For transport, our cabinet is lashed down by four eyes, two at the front and two at the rear. That makes 160 a year.

Each eye hangs under a mild-steel corner plate, 4 mm thick, whose underside is 96 mm above the floor. The plate's outer edge is flush with the cabinet's face, and it reaches 48 mm inward. Along the face, the eye's middle is 24 mm from one end of the plate. On the other side, the surface of the cabinet's leg is 79 mm away.

A lashing hook of 8 mm rod must pass through the eye outside the cabinet's face.

Drained, the cabinet weighs 230 kg. Reckon with a jolt of half its weight taken by two eyes: 230 × 9.81 × 0.5 / 2 = 564 N on each, outward or straight down. The eye stays on in service, where acid may drip on it.

A hook needs a closed loop beyond the cabinet's edge, and the plate offers a flat underside to weld to. A U bent from round rod gives both in one piece. S235 suits the plate's steel, and powder coating after welding covers both.

The bend has a radius of 18 mm to the rod's middle. Its crown stands 17 mm out from the face and leaves 9 mm clear for the 8 mm hook. Across, the eye reaches 22 mm to either side of its middle, within the 24 mm to the plate's end. Two straight legs of 22 mm lie under the plate and give the welds their length.

A pull straight down decides the rod. Reckoned from the start of the straight legs, it bends two rods by 564 × 18 = 10,150 N·mm. In a 6 mm rod that would be 239 MPa, over the yield of 235, and the eye would bend. The rod is therefore 8 mm thick, and sees 101 MPa.

The model, in build123d:

```python
"""Tie-down eye.

The origin is the middle of the bend, on the rod's axis: 5 inward of the cabinet's face and 4 below the plate.
The legs run inward along +y, and z points up.
"""

from build123d import *

X = Vector(1, 0, 0)
Y = Vector(0, 1, 0)
EYE_R = 18
EYE_ROD = 8
EYE_LEG = 22

with BuildPart() as piece:
    with BuildLine() as path:
        Line((-EYE_R, EYE_LEG), (-EYE_R, 0))
        ThreePointArc((-EYE_R, 0), (0, -EYE_R), (EYE_R, 0))
        Line((EYE_R, 0), (EYE_R, EYE_LEG))
    with BuildSketch(Plane((-EYE_R, EYE_LEG, 0), x_dir=X, z_dir=-Y)):
        Circle(EYE_ROD / 2)
    sweep(path=path.wire())

result = piece.part
```
